Rain and thrown mud must be kept off a motor driver in an open robot tub; 100 covers are needed a year. The datum is the centre of the board's upper face. The board measures 184 x 106 mm. Four supports with M3 threads end 94.58 mm above it, at (±85.5, -18) and (±85.5, 46). Plugs and cables leave over the board's edge on the +y side, up to 26 mm high. Motors stand at x = ±111, the tub's end wall at y = -74, sloping in to y = -60 at the board's level, and a user's flat equipment plate may lie 120 mm above the board. Just under that plate, 115 to 120 mm above the board, the corner plates of the tub's rails reach in to x = ±96 between the end wall and y = -58, and slope back from there to x = ±146 at y = -7. The cover must come off from above for service.

The board needs a roof with sides, and a wider opening where the cables leave. A cross-shaped blank of aluminium 5052, 2.54 mm thick, is laser-cut and its four skirts are folded down, which needs no tooling of its own at a hundred a year. 5052 is stocked at that thickness, 0.100 inch; the nearby 2.66 mm is a gauge of steel sheet.

Outside it measures 196 x 116 mm, so the skirts clear the board's edges by 3.5 and 2.5 mm. Three skirts are 96 mm deep and end about 1 mm above the level of the board's face. The one at +y is 70 mm deep and leaves 27 mm for plugs and cables. At the corners the skirts meet with gaps of 0.4 mm, without welding; this sheds splashes but isn't a seal. Above these gaps the bends end in notches. Left open, they would be holes in the roof, 5.5 mm square and only about 1 mm outside the board's corners, so in wind or on a slope rain would fall through them on to the board. All four are therefore filled with neutral-cure silicone, over tape on the inside, after the cover is painted and before it is fitted. The silicone is wiped off straight across each corner, from skirt to skirt: filled out square, the two corners at -y would catch the rails' corner plates by about 1 mm when the cover is lifted. The bends are 3 mm inside. Four countersunk holes keep the M3 heads flush with the top, which stays 23 mm below the equipment plate. Lifted straight up, the cover passes the rails' corner plates with only 0.6 mm to spare; moved 2 mm toward +y on the way, it has 2 mm.

The part in OpenSCAD (millimetres):

```openscad
// Bay cover. A top with four folded skirts that meet in the corners; z = 0 is its upper face.

$fn = 96;
eps = 0.01;

SHEET_T = 2.54;  // 0.100 inch, as 5052 is stocked
SHEET_BEND = 3;
COVER_L = 196;
COVER_W = 116;
COVER_H = 96;
COVER_REAR_H = 70;  // the cables leave under the rear skirt
COVER_GAP = 0.3;  // in the corners
COVER_RELIEF = 1;  // beyond each bend; silicone fills the notches, and isn't drawn
POST_X = 85.5;
POSTS = [for (side = [-1, 1], y = [-18, 46]) [side * POST_X, y]];
COVER_HOLE = 3.4;
COVER_HEAD = 6.72;  // countersunk for ISO 10642 M3

// Each skirt's turn from the rear, the distance of its outer face from the middle, its width and its depth.
cover_skirts = [
    [0, COVER_W / 2, COVER_L, COVER_REAR_H],
    [180, COVER_W / 2, COVER_L, COVER_H],
    [90, COVER_L / 2, COVER_W, COVER_H],
    [270, COVER_L / 2, COVER_W, COVER_H]
];

corner = SHEET_T + SHEET_BEND;

function arc(centre, r, from, to) =
    let (steps = $fn / 4)
    [for (i = [0 : steps])
        let (a = from + (to - from) * i / steps)
        centre + r * [cos(a), sin(a)]];

// The section of a bent sheet, from just past the middle of the top to the foot of the skirt.
module bent_section(reach, depth) {
    centre = [reach - corner, -corner];
    polygon(concat(
        [[-corner, -SHEET_T], [-corner, 0]],
        arc(centre, corner, 90, 0),
        [[reach, -depth], [reach - SHEET_T, -depth]],
        arc(centre, SHEET_BEND, 0, 90)
    ));
}

module skirt(reach, width, depth) {
    rotate([90, 0, 90])
        linear_extrude(width - 2 * corner, center = true)
            bent_section(reach, depth);

    flap = width - 2 * (SHEET_T + COVER_GAP);
    translate([-flap / 2, reach - SHEET_T, -depth])
        cube([flap, SHEET_T, depth - corner - COVER_RELIEF]);
}

module countersunk_hole() {
    sink = (COVER_HEAD - COVER_HOLE) / 2;
    translate([0, 0, -SHEET_T - 1])
        cylinder(h = SHEET_T + 2, d = COVER_HOLE);
    translate([0, 0, -sink])
        cylinder(h = sink + eps, r1 = COVER_HOLE / 2, r2 = COVER_HEAD / 2 + eps);
}

difference() {
    union() {
        for (s = cover_skirts)
            rotate([0, 0, s[0]])
                skirt(s[1], s[2], s[3]);
    }
    for (p = POSTS)
        translate(p)
            countersunk_hole();
}
```
